The setting wheel on a pipette's head turns 25° either way and must return to its centre when let go. One spring provides this light return in both directions.
- Torque on the wheel: about 8 N·mm as it leaves the centre, no more than 12 N·mm at 25°.
- It surrounds a fixed boss 8.8 mm across.
- Height available: 1.75 mm, between a loose spacer ring below and the wheel's web above.
- Two blocks lie behind the boss, one outside the other: a fixed one from radius 6.2 to 7.5 mm, and one on the wheel from 7.8 to 10.3 mm. At rest their flanks line up, each 0.3 mm inside a radial line at 20° to the rear.
- The wheel's skirt begins at radius 9.85 mm.
- It works dry, but ethanol from wiping may creep in.
- 10,000 a year.

To centre the wheel both ways with one spring, its two arms straddle both blocks. Whichever way the wheel turns, its block carries one arm along while the fixed block holds the other. The arms run out to radius 9.6 mm, which covers 1.8 mm of the wheel's block and stays 0.25 mm inside the skirt.

It is coiled from 0.5 mm stainless 301 spring wire and has, once fitted, just over two turns on a 10 mm mean diameter. The model shows this fitted state. To have its preload, the spring must leave the coiler 50° less wound: 1.92 turns on a 10.7 mm mean diameter, with the arms crossed by 11°. The wire in the coils is 65 mm long, so the rate is 190,000 x 0.00307 / 65 = 9 N·mm per radian, or 0.157 per degree. Wound up by 50° when fitted, it starts at 7.9 N·mm and reaches 11.8 at 25°. The bending stress is then 11.8 / 0.0123 = 960 MPa, which hard-drawn spring wire bears.

Turning the wheel winds the coils tighter. At 25° their mean radius falls from 5 to 4.84 mm, which still leaves 0.19 mm round the boss. The coils are 1.63 mm high in the 1.75 mm available.

The model, in build123d:

```python
"""Wheel spring as fitted, already wound up by its preload; it is not the shape to coil.

z is the spring's axis, with z = 0 at the middle of the lower arm's wire where it leaves the coils.
The rear lies 10 degrees from x towards y.
"""

from math import asin, cos, degrees, radians
from build123d import *

COILS = {"Wheel spring": (0.5, 2.95, 50), "Stop spring": (0.7, 0.4, 42)}  # wire, height of the lower arm in the head (not used here), degrees of preload
COIL_R, COIL_GAP, ARM_BEND, ARM_R, ARM_ANGLE, ARM_ROOM = 5, 0.05, 1, 9.6, 20, 0.3
ARM_LEAD = degrees(asin(ARM_BEND / (COIL_R + ARM_BEND)))
STOP_R = 7.8


def winding(name):
    """A torsion spring's wire, pitch and angle of its coils, and the angle at which its arms lie on the blocks."""
    wire = COILS[name][0]
    arms = ARM_ANGLE + degrees((wire / 2 - ARM_ROOM) / STOP_R)
    return wire, wire + COIL_GAP, 720 + 2 * (arms - ARM_LEAD), arms


name = "Wheel spring"

d, pitch, angle, _ = winding(name)
with BuildPart() as spring:
    with BuildLine() as path:
        coil = Helix(pitch, pitch * angle / 360, COIL_R)
        for end, way in ((0, -1), (1, 1)):
            at, heading = coil @ end, coil % end * way
            outward = Vector(at.X, at.Y).normalized()
            with BuildLine(Plane(at, heading, heading.cross(outward))):
                knee = JernArc((0, 0), (1, 0), ARM_BEND, 90 - ARM_LEAD)
                PolarLine(knee @ 1, ARM_R - (COIL_R + ARM_BEND) * cos(radians(ARM_LEAD)), 90 - ARM_LEAD)
    wire = path.wire()
    with BuildSketch(Plane(wire @ 0, z_dir=wire % 0)):
        Circle(d / 2)
    sweep(path=wire)

result = spring.part
```
